A stepper motor's laminated stator is clamped between two aluminium end bells. This screw does the clamping, four to a motor.

Stations are measured back from the mounting flange's face:
- The head bears on a pocket floor at 4 mm. The pocket is 9 mm wide, and nothing may stand out of the flange face.
- A clearance hole of 4.5 mm runs from there to 79.5 mm.
- The rear bell has an M4 thread from 79.5 to 90.5 mm, in a hole drilled to 93 mm.
- Clamping force about 1.7 kN a screw, tightened from the flange's side at 1.4 N m with thread locker.
- Dry air, up to about 120 °C at the motor.
- 40,000 a year.

The length comes first. From the seat at 4 mm, a shank of 85 mm ends at 89 mm. That puts 9.5 mm, or 2.4 diameters, into the aluminium thread, and leaves 1.5 mm before the full thread ends.

At 1.4 N m the screw pulls 1.4 / (0.2 × 0.004) = 1,750 N, which is 200 MPa over the 8.8 mm² of an M4 thread. Cold-worked C10C bears that. It also upsets and rolls well, so at 40,000 a year I head the screw from wire and waste no bar. Zinc plating protects it.

The cheese head is 7 mm across and 2.6 high. It sits 1.4 mm below the flange face and leaves 1 mm each side in the pocket. Its slot is 1.2 wide and 1.2 deep, which leaves 1.4 mm of head beneath. A 0.2 mm radius joins head and shank, and a 0.5 mm chamfer starts the thread.

CAD program (CadQuery, mm):

```python
"""Tie screw. z = 0 is the slotted top of its head, 1.4 mm behind the flange's face, and z runs to the rear."""

import cadquery as cq

CHAMFER = 0.5
M4 = 4
TIE_L = 85
TIE_HEAD = (7, 2.6)  # ISO 1207 cheese head
TIE_SLOT = (1.2, 1.2)

head, high = TIE_HEAD[0] / 2, TIE_HEAD[1]
screw = (
    cq.Workplane("XY")
    .circle(head)
    .extrude(high)
    .faces(">Z")
    .workplane()
    .circle(M4 / 2)
    .extrude(TIE_L)
)
screw = screw.faces("|Z").faces(">Z[1]").edges().fillet(0.2)  # the head's underside, rim and root
screw = screw.faces("<Z").edges().fillet(0.3)
screw = screw.faces(">Z").edges().chamfer(CHAMFER)

slot = cq.Workplane("XY").box(2 * TIE_HEAD[0], TIE_SLOT[0], TIE_SLOT[1], centered=(True, True, False))

result = screw.cut(slot)
```
